Two of these grip the two ends of an open belt on a slider, and a bolt between them pulls the ends together.

- Belt: T5, 5 mm pitch, 25 mm wide, teeth 1.2 mm deep and 2.65 mm wide at the root, 1.0 mm thick from back to tooth land. It lies teeth down.
- A flat steel plate closes the clamp from above, with 4.5 mm holes at ±15.5 mm from the belt's centre line.
- The clamp hangs in a channel 40 mm wide and 16.5 mm deep below that plate.
- The clamps face each other with about 26 mm between them. An M4 × 70 bolt joins them and must pass below the belt.
- Pull on the belt: 478 N at worst, 240 N while it is being tensioned.
- One design must serve both ends.
- Needed: 2,000 a year.

A belt end is held best by its own teeth, so the block is cut from a toothed bar extruded in 6063. The grooves then need no cutting. Seven teeth, 35 mm of belt, share 478 N at 68 N each. The grooves are 3 mm wide at the mouth and 1.4 mm deep, so the belt's teeth don't touch bottom.

A way 26 mm wide is milled 0.9 mm deep for the belt. The belt is 1.0 mm thick there, so the plate squeezes it by 0.1 mm before it meets the lands beside it. The lands hold the two M4 threads. The block is 39 mm wide and 15 mm high, which fits the channel.

For the tension bolt there is a 4.5 mm clear hole 6 mm to one side of the centre and an M4 thread 6 mm to the other, both 9 mm down. Turn one clamp half round and its thread faces the other's clear hole, so one piece serves both ends.

CAD program (CadQuery, mm):

```python
"""Belt clamp."""

import cadquery as cq

PITCH = {3: 0.5, 4: 0.7, 5: 0.8}
TAP_DRILL = {3: 2.5, 4: 3.3, 5: 4.2}
CLEAR = {3: 3.4, 4: 4.5, 5: 5.5}
CLAMP_TEETH, CLAMP_W, CLAMP_H, CLAMP_SCREW_PITCH = 7, 39, 15, 31
CLAMP_LAND, CLAMP_WAY = 0.9, 26  # lands beside the belt meet the steel plate when the belt's back is squeezed by 0.1 mm
TENSION_X, TENSION_Z, TENSION_THREAD = 6, -9, 17  # the bolt that draws the two clamps together
LONG_PITCH = 5
CLAMP_GROOVE = (3, 1.8, 1.4)  # mouth, floor and depth in the T5 clamp bar
SIDES = (-1, 1)


def both_halves(half):
    return half + [(-x, z) for x, z in reversed(half)]


CLAMP_SCREWS = [(s * CLAMP_SCREW_PITCH / 2, 0) for s in SIDES]

CLAMP_L = CLAMP_TEETH * LONG_PITCH


def clamp_section():
    mouth, floor, depth = CLAMP_GROOVE
    groove = both_halves([(-mouth / 2, 0), (-mouth / 2, -CLAMP_LAND), (-floor / 2, -CLAMP_LAND - depth)])
    centres = [(i - (CLAMP_TEETH - 1) / 2) * LONG_PITCH for i in range(CLAMP_TEETH)]
    return [
        (-CLAMP_L / 2, -CLAMP_H),
        (-CLAMP_L / 2, 0),
        *[(c + y, z) for c in centres for y, z in groove],
        (CLAMP_L / 2, 0),
        (CLAMP_L / 2, -CLAMP_H),
    ]


top = cq.Workplane("XY")
near = cq.Workplane("XZ", origin=(0, -CLAMP_L / 2, 0))

clamp = cq.Workplane("YZ").polyline(clamp_section()).close().extrude(CLAMP_W / 2, both=True)
clamp = clamp.cut(top.rect(CLAMP_WAY, CLAMP_L).extrude(-CLAMP_LAND))
clamp = clamp.copyWorkplane(top).pushPoints(CLAMP_SCREWS).hole(4)
clamp = clamp.copyWorkplane(near).pushPoints([(-TENSION_X, TENSION_Z)]).hole(CLEAR[4])
clamp = clamp.copyWorkplane(near).pushPoints([(TENSION_X, TENSION_Z)]).hole(4, TENSION_THREAD)
clamp = (
    clamp.copyWorkplane(near)
    .pushPoints([(TENSION_X, TENSION_Z)])
    .hole(TAP_DRILL[4], TENSION_THREAD + 3 * PITCH[4])
)

result = clamp
```
